- Bottom half of a desk-top audio interface's case. Millimetres from the product's middle (x right, y back) and the table (z).
- Upper shell: seam z 26 front, 20.5 rear (y ±34), 32.5 ends (x ±63). Its 5.8 bosses, at z 25.4, take 2.9 screws from below at (-52,10.5), (52,10.5), (52,-21.5).
- End frames cover x beyond ±51. Their 7-wide tongues (to ±48.3, at the screws) and shelves (beyond ±58) fill z 8.5–10.4; 30 N pull.
- Input board: underside z 12.5.
- Sockets: 21.6, z 26, x -46/-22.4/1.2/24.8; screws at (+9.5,-10); 25 N.
- Headphone surround: 9x25.6 upright, x 45.3, z 24.3.
- Rear jacks: 9, x 24/40.5, z 20.5; 35 N.
- Slider slots: 8.5x4.8, z 32.5, y 2.5/18.5, right also -13.5.
- Two AA cells along x, centred (-16.5,12.4), z 17.4, loaded from below; strip contacts; snap door.
- Control board: underside z 28.9.
- 75 cm falls; 30,000 yearly.

The case closes around sockets, jacks and slider caps, so the rim steps to their centrelines and each of those openings is only part-formed here. I mould it in ABS with 2 mm walls, 1.6 mm at the ends. The socket screws sit 10 mm below the seam, so the front needs a slide in the mould.

The frames' tongues would take 1.9 mm of a 2 mm floor. The floor therefore steps up 1.3 mm over them, which leaves 1.4 mm. Hollow columns carry the case screws up to the upper shell's bosses, so each screw clamps tongue, floor and top together. Seven posts, 2 mm high, support the board.

The cell bay is 58 x 30 mm and open below. Its 1.5 mm roof ends 2.4 mm under the control board and has slots for the contacts. Ribs 3.9 mm off each cell's axis let the nub pass but stop the cell's flat face, so a fall doesn't crush the springs.

The part in FreeCAD (millimetres):

```python
"""Lower shell."""

import math
import FreeCAD as App
import Part
from FreeCAD import Vector

HALF_DEPTH = 34
WALL, DRAFT, SHUT_OFF = 2, 1, 3
PLAY, FLOAT = 0.1, 0.3  # between mouldings, and between a moulding and what the boards place
LEAN = math.tan(math.radians(DRAFT))
BELLY = 8.5
FLOOR = BELLY + WALL
FRONT_SEAM, END_SEAM = 26, 32.5
REAR_SEAM, LIP = 20.5, 1.5
CHEEK_X, CHEEK_Z = 51.4, 34  # the line on which shells and frames meet
END_X, END_WALL, END_HALF = 63, 1.6, 31.5
PANEL_LINES, PANEL_LINE = (9.4, 38.8), (0.3, 0.1)  # the fine lines that bound the front panel: heights, width and depth
STRAP_H = 4
STRAP_Z = 6
TONGUE_W, TONGUE_T, TONGUE_TIP, TONGUE_DRAFT = 7, 1.9, 48.3, 0.6
SHELF_X, HUMP = 58, 1.3  # the tongues root in a shelf that spans the frame; the floor rises over both
COLUMNS, COLUMN_D, COLUMN_Z = [(-52, 10.5), (52, 10.5), (52, -21.5)], 5.8, 25.4
SCREW_CLEAR = 3.2
COMBO_PITCH = 23.6
COMBO_D = 21.6
COMBO_X = [-46 + k * COMBO_PITCH for k in range(4)]
EARS = [(-9.5, 10), (9.5, -10)]
EAR_Y = -31.8
PHONE_X = 45.3
SURROUND_W, SURROUND_H, SURROUND_Z = 9, 25.6, 24.3
MONITOR_X = (24, 40.5)
MONITOR_Y = 31.9
MONITOR_NOSE = 9
JACK_STOP_AT = (sum(MONITOR_X) / 2, 15)
SLOT = (8.5, 4.8)
CAP_X = 61.25
LEFT_SLIDERS = {"battery": 18.5, "phantom": 2.5}
RIGHT_SLIDERS = {"link": -13.5, "loopback": 2.5, "monitor": 18.5}
INPUT_Z = 13.5
INPUT_T = 1
POSTS, POST_D = [(-56, -8.5), (-10.6, -8.5), (38.5, -27.5), (57, -15), (57, 3.5), (24.5, -3), JACK_STOP_AT], 3
BAY_AT, BAY_L, BAY_W, BAY_TOP, BAY_ROOF = (-16.5, 12.4), 58, 30, 25, 1.5
CELL_Y = 7.4
CELL_Z = 17.4
PLUS_STOP, MINUS_STOP, STOP_Y, STOP_T = 23.9, 26.1, 11.3, 1.3  # a rib beside each leaf passes a nub; it holds a flat end 0.35 off the plus leaf, and stops the minus leaf after 1.9
SIGN, SIGN_X = (5, 1, 0.3), 17  # plus and minus in the bay's roof
DOOR_T, DOOR_REBATE, TAB_Y, TAB_W, TAB_TOP = 1.6, 0.8, 12.5, 4, 11.8
DOOR_TOP, TAB_X, ROOF_Z = BELLY + DOOR_T, -BAY_L / 2 - WALL - 0.2, BAY_TOP + BAY_ROOF
LATCH_W = 8
LATCH_T = 1.3
LATCH_BEND = (28.7, 19.5)
LATCH_R = 0.55
SILL_X = 31.7
STRIP = 0.2
SHANK_W = 3
LEAD_D, LEAD_X, GUIDE_T, GUIDE_H = 1, 7.2, 0.9, 1.2  # ribs on the roof pinch the leads in a lane between the control board's pins
FAR = 100  # reach of a cut that runs right out


def prism(plane, corners, half):
    """The outline on that plane, extruded to both sides."""
    if plane == "XZ":
        points, path = [Vector(x, -half, z) for x, z in corners], Vector(0, 2 * half, 0)
    else:
        points, path = [Vector(-half, y, z) for y, z in corners], Vector(2 * half, 0, 0)
    return Part.Face(Part.makePolygon(points + points[:1])).extrude(path)


def tapered(at, length, width, height, angle):
    """A drafted block that rises from at, or hangs from it if height is negative."""
    less = abs(height) * math.tan(math.radians(angle))
    along, across = (
        prism(plane, [(-half, 0), (half, 0), (half - less, height), (less - half, height)], FAR)
        for plane, half in (("XZ", length / 2), ("YZ", width / 2))
    )
    return along.common(across).translated(Vector(*at))


def turned(body, angle):
    return body.rotated(Vector(0, 0, 0), Vector(0, 0, 1), angle)


def in_bay(body):
    """Moves a body from the origin to the bay's middle."""
    return body.translated(Vector(*BAY_AT, 0))


def front(z, inset=0):
    """A point of the front wall's section, which leans in from its seam."""
    return -HALF_DEPTH + inset + LEAN * abs(z - FRONT_SEAM), z


def rear(z, inset=0):
    return HALF_DEPTH - inset - LEAN * abs(z - REAR_SEAM), z


def end_section(z):
    """An end wall's outline from its seam to z."""
    half = END_HALF - math.tan(math.radians(SHUT_OFF)) * abs(z - END_SEAM)
    return [(-END_HALF, END_SEAM), (END_HALF, END_SEAM), (half, z), (-half, z)]


def between_frames():
    foot = CHEEK_X - LEAN * CHEEK_Z
    return prism("XZ", [(-foot, 0), (foot, 0), (CHEEK_X, CHEEK_Z), (-CHEEK_X, CHEEK_Z)], FAR)


def end_walls():
    """Both end walls, from the seam to the belly."""
    foot = END_X - LEAN * (END_SEAM - BELLY)
    wall = prism("XZ", [(END_X, END_SEAM), (foot, BELLY), (foot - END_WALL, BELLY), (END_X - END_WALL, END_SEAM)], FAR)
    wall = wall.common(prism("YZ", end_section(BELLY), FAR))
    return [wall, wall.mirror(Vector(0, 0, 0), Vector(1, 0, 0))]


def front_ports():
    y, out = EAR_Y + 0.5, Vector(0, -1, 0)
    ports = [Part.makeCylinder(COMBO_D / 2 + FLOAT, FAR, Vector(x, y, FRONT_SEAM), out) for x in COMBO_X]
    ports += [
        Part.makeCylinder(SCREW_CLEAR / 2, FAR, Vector(x + u, y, FRONT_SEAM + v), out) for x in COMBO_X for u, v in EARS
    ]
    r = SURROUND_W / 2 + PLAY
    reach = SURROUND_H / 2 + PLAY - r
    left, right, low, high = PHONE_X - r, PHONE_X + r, SURROUND_Z - reach, SURROUND_Z + reach
    outline = Part.Wire([
        Part.Arc(Vector(left, y, low), Vector(PHONE_X, y, low - r), Vector(right, y, low)).toShape(),
        Part.LineSegment(Vector(right, y, low), Vector(right, y, high)).toShape(),
        Part.Arc(Vector(right, y, high), Vector(PHONE_X, y, high + r), Vector(left, y, high)).toShape(),
        Part.LineSegment(Vector(left, y, high), Vector(left, y, low)).toShape(),
    ])
    return ports + [Part.Face(outline).extrude(out * FAR)]


def slider_ports(side, sliders):
    """The sliders' slots, which lie half in each shell."""
    width, height = SLOT
    x = CAP_X if side > 0 else -CAP_X - FAR
    ports = []
    for y in sliders.values():
        port = Part.makeBox(FAR, width, height, Vector(x, y - width / 2, END_SEAM - height / 2))
        ports.append(port.makeFillet(2, [e for e in port.Edges if e.BoundBox.XLength > 1]))
    return ports


def monitor_ports():
    """The monitor jacks' openings, which lie half in each shell."""
    ports = []
    for x in MONITOR_X:
        at, out = Vector(x, MONITOR_Y, REAR_SEAM), Vector(0, 1, 0)
        # the cylinder's own seam edge is turned to the top, clear of the lip
        ports.append(Part.makeCylinder(MONITOR_NOSE / 2 + FLOAT, FAR, at, out).rotated(at, out, -90))
    return ports


def panel_line():
    width, depth = PANEL_LINE
    y, z = front(PANEL_LINES[0])
    return prism("YZ", [(y + depth, z), (y - depth, z + width), (y - depth, z - width)], FAR)


def tongue(x, y, gap=0):
    """The frame's tongue that lies in the belly under the column at x, y; with gap, its pocket."""
    side = math.copysign(1, x)
    width, height = TONGUE_W + 2 * gap, TONGUE_T + 5 * gap
    length = END_X + 0.5 - TONGUE_TIP + gap
    root = Vector(side * (END_X + 0.5), y, BELLY + TONGUE_T - height / 2)
    body = tapered((0, 0, 0), height, width, length, TONGUE_DRAFT)
    return body.rotated(Vector(0, 0, 0), Vector(0, 1, 0), -90 * side).translated(root)


def shelf(half, gap=0):
    """The right frame's shelf, which lies under the floor's end level with its tongues; with gap, its rebate."""
    root, tip, top = END_X + 0.5, SHELF_X - gap, BELLY + TONGUE_T
    low, less = STRAP_Z + STRAP_H / 2 + 0.05, (root - tip) * math.tan(math.radians(TONGUE_DRAFT))
    return prism("XZ", [(root, low), (root, top), (tip, top - less), (tip, low + less)], half)


def latch_window():
    """The latch's way through the floor and the bay's end wall, about the bay's middle."""
    top = LATCH_BEND[1] + LATCH_R + LATCH_T + 1
    window = prism("XZ", [(BAY_L / 2 - 1, BELLY), (SILL_X + 0.05, BELLY), (SILL_X, FLOOR), (SILL_X - 0.8, top), (BAY_L / 2 - 1, top)], FAR)
    return window.common(tapered((SILL_X, 0, BELLY), FAR, LATCH_W + 0.5, top - BELLY, DRAFT))


def cell_stop(face):
    """A rib on the bay's end wall, with a ramp for the cell that comes in from below."""
    foot, knee, wall = TAB_TOP + 0.6, CELL_Z - 1, BAY_L / 2 + 0.5
    rib = prism("XZ", [(wall, foot), (face + 1.8, foot), (face + 0.08, knee), (face, BAY_TOP), (wall, BAY_TOP)], FAR)
    return rib.common(tapered((face, 0, foot), FAR, STOP_T, BAY_TOP - foot, -0.55))


def tab_windows():
    """Where the door's tabs pass under the bay's end wall, about the bay's middle."""
    return [tapered((TAB_X + 1.5, side * TAB_Y, BELLY), 3.4, TAB_W + 0.6, TAB_TOP + 0.3 - BELLY, 3) for side in (-1, 1)]


def shank_slot():
    """A contact's slot in the bay's roof, beside the end wall at x = 0; a rib pinches the shank against the wall."""
    half = SHANK_W / 2
    points = [Vector(x, y, 0) for x, y in (
        (0, -half), (0, half), (-1.2, half), (-1.2, 0.8),
        (0.03 - STRIP, 0.4), (0.03 - STRIP, -0.4), (-1.2, -0.8), (-1.2, -half))]
    return Part.Face(Part.makePolygon(points + points[:1])).extrude(Vector(0, 0, BAY_ROOF))


shank_x = BAY_L / 2 - LEAN * (BAY_TOP + BAY_ROOF / 2 - DOOR_TOP)
shell = prism("YZ", [
    front(FRONT_SEAM), front(BELLY), rear(BELLY), rear(REAR_SEAM), rear(REAR_SEAM, WALL / 2 + PLAY), rear(REAR_SEAM + LIP, WALL / 2 + PLAY),
    (HALF_DEPTH - WALL + 2 * LEAN * LIP, REAR_SEAM + LIP), rear(FLOOR, WALL), front(FLOOR, WALL), front(FRONT_SEAM, WALL)], END_X)
belly_edges = [e for e in shell.Edges if e.BoundBox.ZMax < BELLY + 0.1 and e.BoundBox.XLength > 1]
shell = shell.makeFillet(0.5, belly_edges).common(between_frames())
shell = shell.fuse(tapered((0, 0, BELLY), 2 * (END_X - 1), 2 * end_section(BELLY)[2][0], WALL, -SHUT_OFF))
shell = shell.fuse(end_walls())

# the floor steps up over each frame's shelf
step = prism("XZ", [(SHELF_X - 1.7, FLOOR), (END_X - 1, FLOOR), (END_X - 1, FLOOR + HUMP), (SHELF_X - 1.6, FLOOR + HUMP)], FAR).common(
    prism("YZ", end_section(BELLY), FAR)
)
for angle in (0, 180):
    shell = shell.fuse(turned(step, angle)).cut(turned(shelf(HALF_DEPTH, 0.2), angle))

# a column for each case screw, over the pocket for the frame's tongue and tied to the end wall
for x, y in COLUMNS:
    side = math.copysign(1, x)
    shell = shell.fuse([
        tapered((side * (TONGUE_TIP + END_X - 2.6) / 2, y, FLOOR), END_X - TONGUE_TIP + 0.6, TONGUE_W + 3.4, HUMP, 3),
        tapered((side * (abs(x) + END_X - 1) / 2, y, FLOOR), END_X - 1 - abs(x), 1.4, COLUMN_Z - FLOOR - 1, 0.6),
        Part.makeCone(COLUMN_D / 2 + LEAN * (COLUMN_Z - FLOOR), COLUMN_D / 2, COLUMN_Z - FLOOR, Vector(x, y, FLOOR)),
    ])
    shell = shell.cut(
        Part.makeCone(SCREW_CLEAR / 2 - 0.05, SCREW_CLEAR / 2 + 0.15, COLUMN_Z - BELLY, Vector(x, y, BELLY))
    )
    shell = shell.cut(tongue(x, y, 0.2))
shell = shell.fuse([Part.makeCylinder(POST_D / 2, INPUT_Z - INPUT_T - FLOOR, Vector(x, y, FLOOR)) for x, y in POSTS])

# the cell bay, open below
shell = shell.fuse(in_bay(tapered((0, 0, FLOOR), BAY_L + 2 * WALL, BAY_W + 2 * WALL, ROOF_Z - FLOOR, DRAFT)))
for opening in (
    tapered((0, 0, DOOR_TOP), BAY_L, BAY_W, BAY_TOP - DOOR_TOP, DRAFT),
    tapered((0, 0, DOOR_TOP), BAY_L + 2 * DOOR_REBATE, BAY_W + 2 * DOOR_REBATE, -DOOR_T, -3),
    latch_window(),
    *tab_windows(),
    tapered((SILL_X + 2.5, 0, BELLY), 7, 12, 0.8, 3),
):
    shell = shell.cut(in_bay(opening))
for side, face, bars in ((-1, PLUS_STOP, (0, 90)), (1, MINUS_STOP, (90,))):
    stop = cell_stop(face).translated(Vector(0, side * STOP_Y, 0))
    slot = shank_slot().translated(Vector(shank_x, side * CELL_Y, BAY_TOP))
    bar = Part.makeBox(*SIGN, Vector(-SIGN[0] / 2, -SIGN[1] / 2, 0))
    signs = [turned(bar, turn).translated(Vector(SIGN_X, side * CELL_Y, BAY_TOP)) for turn in bars]
    for angle in (0, 180):
        shell = shell.fuse(in_bay(turned(stop, angle)))
        for recess in (slot, *signs):
            shell = shell.cut(in_bay(turned(recess, angle)))

# the leads' lane: a long fence, a rib that pinches the rear lead, and one that pinches both
for leads, y, length in ((0, 7, 21), (1, BAY_AT[1], 8), (2, -1, 5)):
    x = LEAD_X + (leads - 0.5) * LEAD_D + GUIDE_T * ((leads > 0) - 0.5)
    shell = shell.fuse(Part.makeBox(GUIDE_T, length, GUIDE_H, Vector(x - GUIDE_T / 2, y - length / 2, ROOF_Z)))

for ports in (
    front_ports(),
    slider_ports(-1, LEFT_SLIDERS),
    slider_ports(1, RIGHT_SLIDERS),
    monitor_ports(),
    [panel_line()],
):
    shell = shell.cut(ports)

result = shell.removeSplitter()
Part.show(result)
```
